The owner presses this to free a filter from a pool robot. It works a sprung latch inside the filter's lid.
- Datum: the axis of the lid's bore, at the underside of the collar round it.
- The bore is about 20.8 mm in diameter at the collar and 20.4 mm at the top.
- The lid's outside lies about 16 mm above the datum on the axis, and slopes at 30°.
- The latch's arm waits 9 mm below the datum, on the axis, and has to go down 6 mm.
- It pushes back with 4 N at rest and 7.5 N when pressed.
- Below the collar, two walls that run down the slope stand 11.7 mm to each side of the axis. An end wall stands 10.3 mm from the axis on the low side, from 1 mm below the datum downward.
- The button can't fall out or turn, and slides freely when wet and sandy.
- 40,000 a year.

A wet sliding fit with no grease points to acetal. Moulding gives the sloped top at no extra cost.

The body is 20 mm at the foot and tapers with its draft, like the bore, so about 0.4 mm stays free all round in the bore for sand to wash out. Below it, the end wall leaves the foot 0.3 mm, and 0.2 mm when pressed, but there the button can still shift 0.4 mm the other way. The top is cut at 30° to follow the lid and stands about 3 mm proud, enough for a finger to find.

Two wings at the foot, 2 mm thick, spread to 22.6 mm. They stop under the collar, so the button can't leave upward. They also run between the two walls with 0.4 mm a side, which keeps the slope facing the right way.

A thin blade reaches 7 mm down from the foot to the latch's arm. The body is hollow, to avoid sink marks in the visible face. A 2 mm web across the hollow carries the blade's push up to the top. That web meets a top only 2.2 mm thick, and leaves a sink line across it. A web of 1.3 mm, 0.6 of that face, would leave none, but for the core to draw, the blade would have to come down to 0.85 mm at its root, and would buckle at about 50 N, which a hard thumb reaches when the latch is at the end of its travel. So the web and the blade keep their thickness, and a shallow round groove in the top, 5 mm wide and 0.5 mm deep, runs along the web and hides the line. The line comes out square to the sloped top, so the groove's middle lies 1.25 mm down the slope from the axis. There the groove leaves the top 1.7 mm thick.

The part in CadQuery (millimetres):

```python
"""Release button.

The part's origin is on the axis at its foot, 2 mm below the brief's datum; z is up, and the top falls toward +x.
BUTTON_TOP, BUTTON_FOOT and LATCH_AXIS are places in the whole robot, and only their differences count here.
"""

import math
import cadquery as cq

DRAFT = 0.6  # degrees, on every moulded wall but the wings' low edges
SLOPE = math.tan(math.radians(DRAFT))
THIN = 2.5
SMALL_ROOT_R = 0.8
BUTTON_D = 20
BUTTON_TOP = 251
BUTTON_TILT = 30
BUTTON_GROOVE = (5, 0.5)  # width and depth
BUTTON_FOOT = 230
LATCH_AXIS = (75.7, 220)
LATCH_ARM = 3
HOUSING_HALF = 13.7


def peg(d, root, tip):
    """A boss or a cored hole, d across at its root and drafted toward its tip."""
    height = tip - root
    return cq.Workplane(obj=cq.Solid.makeCone(d / 2, d / 2 - SLOPE * height, height, cq.Vector(0, 0, root)))


def pad(width, length, root, tip):
    """A rib, pad or pocket, of these sizes at its root and drafted toward its tip."""
    draft = 2 * SLOPE * abs(tip - root)
    return (
        cq.Workplane("XY", origin=(0, 0, root))
        .rect(width, length)
        .workplane(offset=tip - root)
        .rect(width - draft, length - draft)
        .loft(ruled=True)
    )


def slant(z):
    """The plane of the tilted top, through the z axis at a height."""
    tilt = math.radians(BUTTON_TILT)
    return cq.Plane((0, 0, z), (math.cos(tilt), 0, -math.sin(tilt)), (math.sin(tilt), 0, math.cos(tilt)))


def above(z):
    """All that lies over the slanted plane at a height."""
    return cq.Workplane(slant(z)).rect(4 * BUTTON_D, 4 * BUTTON_D).extrude(2 * BUTTON_D)


def make_release_button():
    high, foot = BUTTON_TOP - BUTTON_FOOT, LATCH_AXIS[1] + LATCH_ARM - BUTTON_FOOT

    hollow = (
        peg(BUTTON_D - 4, -1, high + 8)
        .cut(above(high - THIN))
        .cut(pad(2, 2 * BUTTON_D, high - 1.2, -1))  # a web carries the blade
        .edges("not <Z")
        .fillet(SMALL_ROOT_R)
    )

    (wide, deep), thick = BUTTON_GROOVE, THIN * math.cos(math.radians(BUTTON_TILT))
    r = (wide ** 2 / 4 + deep ** 2) / (2 * deep)
    groove_axis = slant(high - THIN).toWorldCoords((0, 0, thick - deep + r))
    groove = cq.Workplane("XZ", origin=groove_axis.toTuple()).circle(r).extrude(BUTTON_D, both=True)

    wings = cq.Workplane("XY").box(16, 2 * (HOUSING_HALF - 2.4), 2, centered=(True, True, False))
    blade = pad(2 - 2 * 0.22, 10 - 2 * 0.22, 0, foot)

    return (
        peg(BUTTON_D, 0, high + 8)
        .cut(above(high))
        .faces(">Z")
        .edges()
        .fillet(1.5)
        .cut(groove)  # hides the sink line, square above the web's root
        .union(wings)  # wings keep it in and square
        .cut(hollow)
        .union(blade)  # the blade that presses the latch
    )


result = make_release_button()
```
